Design the piston of a double-acting air cylinder in a gripper. Heights are from the cylinder's end cap, with the piston resting on it.

- Cylinder: 32 mm bore, with a 32.6 mm mouth up to 4.1 mm that tapers to the bore at 4.9 mm; roof at 22.5 mm with a 20.4 mm opening. The stroke of 4.8 mm ends on cap and roof.
- M5 ports open through the wall at 0 to 4 mm (the cap covers what lies lower) and at 16 to 21 mm.
- Rod: 11.94 mm, seated on a 10.8 mm shoulder at 13.7 mm. Its M6 stud reaches down 13.3 mm, plain for the first 3 mm, with a 6 × 1.5 O-ring under the shoulder. It is turned by a key from below.
- Rings: seal 32 × 24 × 3; slit guide ring 32 × 29 × 2.4; slit magnet 30.4 × 24 × 3, sensed from outside.
- Thrust at 8 bar: 643 N up, 554 N down. Mean speed 480 mm/s.
- 3,000 a year.

Ten-millisecond strokes want a light piston, so it is 6061-T6. Lands, grooves and rod seat are turned in one chucking, which keeps them concentric; hard anodising protects them.

The height is 22.5 − 4.8 = 17.7 mm. The seal's groove starts at 4.8 mm, above the lower port. The mouth's taper is there still 0.05 mm deep, far less than the seal's squeeze of 0.3 mm. At the top of the stroke the groove ends at 12.75 mm, below the upper port. The guide ring sits above the seal. The lands are 31.5 mm, 0.25 mm off the bore, so the ring carries the piston.

Air must reach both faces at the stops. Below, a 12 mm boss holds the piston 3.5 mm off the cap. Above, the crown with the magnet is only 30.4 mm across, and a 24 mm hub lands on the roof.

A 12 mm socket 4 mm deep centres the rod. Under its floor a seat 8.4 mm across and 2 mm deep holds the O-ring. The M6 thread runs through to the lower face, which leaves the key a way in. Two 3 mm holes take a pin spanner.

The model, in CadQuery:

```python
"""Piston."""

from math import radians, tan
import cadquery as cq

EDGE = 0.3  # usual chamfer
DRILL_POINT = 118
M6 = (6, 1)
BORE_D, ROOF_Z = 32, 32
SPIGOT_Z = 9.5  # the end cap's face; this and ROOF_Z count from the gripper's mounting face
CORD_GROOVE_W = 2
PISTON_STROKE = 4.8
PISTON_D = BORE_D - 0.5
PISTON_H = ROOF_Z - SPIGOT_Z - PISTON_STROKE
BOSS_D, BOSS_H, HUB_D = 12, 3.5, 24
SKIRT_H, CROWN_D, CROWN_H = 12.1, 30.4, 16.5  # above the skirt it stands back from the upper port
PISTON_GROOVE_D = 24
SEAL_GROOVE_H, PISTON_GROOVE_W = 4.8, 3.15  # the magnet's like groove begins at the skirt's top
GUIDE_RING_T = 1.5
GUIDE_GROOVE_H, GUIDE_GROOVE_W = 8.75, 2.5
GUIDE_GROOVE_D = BORE_D - 0.1 - 2 * GUIDE_RING_T  # the coats take half of this play
PISTON_GROOVES = ((PISTON_GROOVE_D, SKIRT_H, PISTON_GROOVE_W), (PISTON_GROOVE_D, SEAL_GROOVE_H, PISTON_GROOVE_W),
                  (GUIDE_GROOVE_D, GUIDE_GROOVE_H, GUIDE_GROOVE_W))  # magnet, seal, guide ring
SOCKET_DEPTH, JOINT_RING_SEAT_D = 4, 8.4  # the rod's pilot, and the O-ring under its shoulder
STUD_CLEAR_D, PISTON_THREAD_L = 6.6, 10.2
SPANNER_HOLE_R, SPANNER_HOLE_D, SPANNER_HOLE_DEPTH = 9, 3, 3
ROD_BORE_D = 12


def point_length(d):
    return d / 2 / tan(radians(DRILL_POINT / 2))


def turned(*corners):
    """A solid through (radius, height) corners, revolved about z."""
    return cq.Workplane("XZ").polyline(corners).close().revolve(360, (0, 0, 0), (0, 1, 0))


def blind_hole(d, depth):
    """The room of a hole along +z: chamfered mouth, full size and drill point."""
    return turned((0, 0), (d / 2 + EDGE, 0), (d / 2, EDGE), (d / 2, depth), (0, depth + point_length(d)))


r, crown_r = PISTON_D / 2, CROWN_D / 2
floor = PISTON_H - SOCKET_DEPTH
piston = turned(
    (M6[0] / 2 + EDGE, 0), (BOSS_D / 2 - EDGE, 0), (BOSS_D / 2, EDGE), (BOSS_D / 2, BOSS_H),
    (r - EDGE, BOSS_H), (r, BOSS_H + EDGE), (r, SKIRT_H), (crown_r, SKIRT_H), (crown_r, CROWN_H - EDGE), (crown_r - EDGE, CROWN_H),
    (HUB_D / 2, CROWN_H), (HUB_D / 2, PISTON_H - EDGE), (HUB_D / 2 - EDGE, PISTON_H),
    (ROD_BORE_D / 2 + EDGE, PISTON_H), (ROD_BORE_D / 2, PISTON_H - EDGE), (ROD_BORE_D / 2, floor),
    (JOINT_RING_SEAT_D / 2 + EDGE, floor), (JOINT_RING_SEAT_D / 2, floor - EDGE), (JOINT_RING_SEAT_D / 2, floor - CORD_GROOVE_W),
    (STUD_CLEAR_D / 2, floor - CORD_GROOVE_W), (STUD_CLEAR_D / 2, PISTON_THREAD_L), (M6[0] / 2, PISTON_THREAD_L), (M6[0] / 2, EDGE))
for floor_d, low, width in PISTON_GROOVES:
    piston = piston.cut(turned((floor_d / 2, low), (r, low), (r, low + width), (floor_d / 2, low + width)))
for x in (SPANNER_HOLE_R, -SPANNER_HOLE_R):
    piston = piston.cut(blind_hole(SPANNER_HOLE_D, SPANNER_HOLE_DEPTH).translate((x, 0, BOSS_H)))

result = piston
```
